- One of two supports, running front to back, under a 329 kg floor-standing transformer cabinet.
- Positions are from the cabinet's centreline, mid-depth and floor.
- The floor pan's underside lies 94 mm up. M8 bolts join it 322 out, 208 to front and rear.
- On the pan, rubber pads 40 wide and 50 long carry the core, 322 out, 165 to front and rear. Their M12 bolts are put in from below.
- Half-inch floor anchors: 320 out, 218 to front and rear. One M10 pallet screw: 338 out, 63 from mid-depth.
- Cooling air comes in under the cabinet to 0.082 m² of floor slots, which end 273 out.
- The front and rear covers, outer faces 267.5 from mid-depth, must be able to stand on the support while unscrewed.
- Room: 355 out, in a bay 620 deep.
- 600 a year, for an indoor plant room.

The support has to carry the pads, leave the air a way in and let bolts be reached from outside. A channel open outward does all three. It is laser-cut from 4 mm S235, bent and powder coated.

It is 94 high and 60 wide, with its web 292 from the centreline. Between two of them, front and rear together leave 2 × 584 × 94 = 0.110 m² for air, more than the slots take.

Each pad carries 329 × 9.81 / 4 = 807 N, 28 mm from the web's middle. If only the 50 mm under the pad resists, the bend sees 807 × 28 / (50 × 4² / 6) = 169 MPa, below the steel's 235. In 3 mm the same sum gives 301.

The length is 551, so 8 mm stands out past each cover as a ledge. Anchor slots of 20 x 14 let a drilled hole lie over 3 mm off sideways. The part is turned half round for the other side.

The part in CadQuery (millimetres):

```python
"""Foot. Channel, open outward; the origin lies under the middle of its width."""

import cadquery as cq

SIDES = (-1, 1)
CLEAR = {4: 4.5, 6: 6.6, 8: 9, 10: 11, 12: 13.5}
DEPTH = 535
FOOT_H, FOOT_W, FOOT_T, FOOT_X = 94, 60, 4, 322
FOOT_LEDGE = 8  # past the covers, which stand on the feet while their screws are out
ANCHOR_SLOT, ANCHOR_X, ANCHOR_Y = (20, 14), 320, 218  # for 1/2 in floor anchors
PALLET_HOLE_X, PALLET_HOLE_Y = 338, 63  # for the screw that holds the foot to its pallet
FOOT_BOLT_YS = (-208, 208)
PAD_Y = 165


def channel(width, height, t, length):
    """Formed channel along y with its web on the -x side, open toward +x; the inside radius is t."""
    inside = (
        cq.Workplane("XY")
        .box(width - t, length, height - 2 * t, centered=(True, True, False))
        .edges("|Y and <X")
        .fillet(t)
        .translate((t / 2, 0, t))
    )
    return (
        cq.Workplane("XY")
        .box(width, length, height, centered=(True, True, False))
        .edges("|Y and <X")
        .fillet(2 * t)
        .cut(inside)
    )


foot = channel(FOOT_W, FOOT_H, FOOT_T, DEPTH + 2 * FOOT_LEDGE)
foot = (
    foot.copyWorkplane(cq.Workplane("XY"))
    .pushPoints([(ANCHOR_X - FOOT_X, s * ANCHOR_Y) for s in SIDES])
    .slot2D(*ANCHOR_SLOT)
    .cutBlind(FOOT_T)
    .pushPoints([(PALLET_HOLE_X - FOOT_X, PALLET_HOLE_Y)])
    .circle(CLEAR[10] / 2)
    .cutBlind(FOOT_T)
)
foot = (
    foot.copyWorkplane(cq.Workplane("XY", origin=(0, 0, FOOT_H)))
    .pushPoints([(0, y) for y in FOOT_BOLT_YS])
    .hole(CLEAR[8], FOOT_T)
    .pushPoints([(0, s * PAD_Y) for s in SIDES])
    .hole(CLEAR[12], FOOT_T)
)

result = foot
```
